- Passes the drive from a 17-tooth to a 34-tooth gear inside a model car's gearbox.
- Its axis lies 7.4 mm from the first gear's and 10.8 mm from the second's. Both are module 0.4, 20° pressure angle and 3 mm wide.
- Datum: the middle plane of the gears. Two bearings, 3 mm bore and 2 mm wide, start 2.4 mm to each side of it; their inner rings are 4.2 mm outside.
- The gear runs in a pocket 9.3 mm across, 3 mm deep to each side. The bearing seats reach at least 5.5 mm from the datum.
- Peak tooth force 20 N at each mesh; about 7,000 rpm; molybdenum grease.
- 300 a year.

The centre distances fix the gear: 2 × 7.4 / 0.4 - 17 = 20 teeth, and 2 × 10.8 / 0.4 - 34 gives the same. Its tips are 8.8 mm across and clear the pocket by 0.25 mm all round.

Gear and shaft are one piece, since a 3 mm shaft leaves little room for a key or a screw. With 3 mm of width, 20 N bends the teeth at about 20 / (3 × 0.4 × 0.32) = 52 MPa. Each tooth is loaded on both flanks in every turn, so I choose tempered 42CrMo4, blackened, which leaves a wide margin.

Shoulders 4 mm across end 2.35 mm from the middle. They leave 0.05 mm to each bearing and touch only its inner ring. The journals run to 4.8 mm, 0.4 mm past the bearings and still inside the seats.

Both journals are turned in one set-up, and then the teeth are hobbed. The ends are chamfered for pressing in.

The part in CadQuery (millimetres):

```python
"""Idler."""

from math import acos, cos, degrees, pi, radians, sin, tan
import cadquery as cq

LEAD_IN = 0.2
AXLE = 3
MODULE, PRESSURE_ANGLE, BACKLASH = 0.4, 20, 0.04
IDLER_TEETH = 20
GEAR_WIDTH = 3
GEAR_SHOULDER = 2.35


def polar(radius, angle):
    return radius * cos(radians(angle)), radius * sin(radians(angle))


def gear(teeth, width):
    """An involute gear with a tooth on +x, centred on the XY plane."""
    pitch = MODULE * teeth / 2
    base, tip, root = pitch * cos(radians(PRESSURE_ANGLE)), pitch + MODULE, pitch - 1.25 * MODULE

    def half(radius):
        roll = acos(base / max(radius, base))
        return degrees((pi * MODULE / 2 - BACKLASH) / 2 / pitch + tan(radians(PRESSURE_ANGLE)) - radians(PRESSURE_ANGLE) - tan(roll) + roll)

    outline = cq.Workplane("XY", origin=(0, 0, -width / 2)).moveTo(*polar(root, -half(root)))
    for k in range(teeth):
        at = 360 * k / teeth
        outline = (
            outline
            .threePointArc(polar(pitch, at - half(pitch)), polar(tip, at - half(tip)))
            .threePointArc(polar(tip, at), polar(tip, at + half(tip)))
            .threePointArc(polar(pitch, at + half(pitch)), polar(root, at + half(root)))
            .lineTo(*polar(root, at + 360 / teeth - half(root)))
        )
    return outline.close().extrude(width)


SHAFT_END = 4.8  # of both journals, from the gear's middle plane


def make_idler():
    r = AXLE / 2
    half = [(2, GEAR_SHOULDER), (r, GEAR_SHOULDER), (r, SHAFT_END - LEAD_IN), (r - LEAD_IN, SHAFT_END), (0, SHAFT_END)]
    shaft = (
        cq.Workplane("XZ")
        .polyline([*[(x, -z) for x, z in reversed(half)], *half])
        .close()
        .revolve(360, (0, 0, 0), (0, 1, 0))
    )
    return shaft.union(gear(IDLER_TEETH, GEAR_WIDTH))


result = make_idler()
```
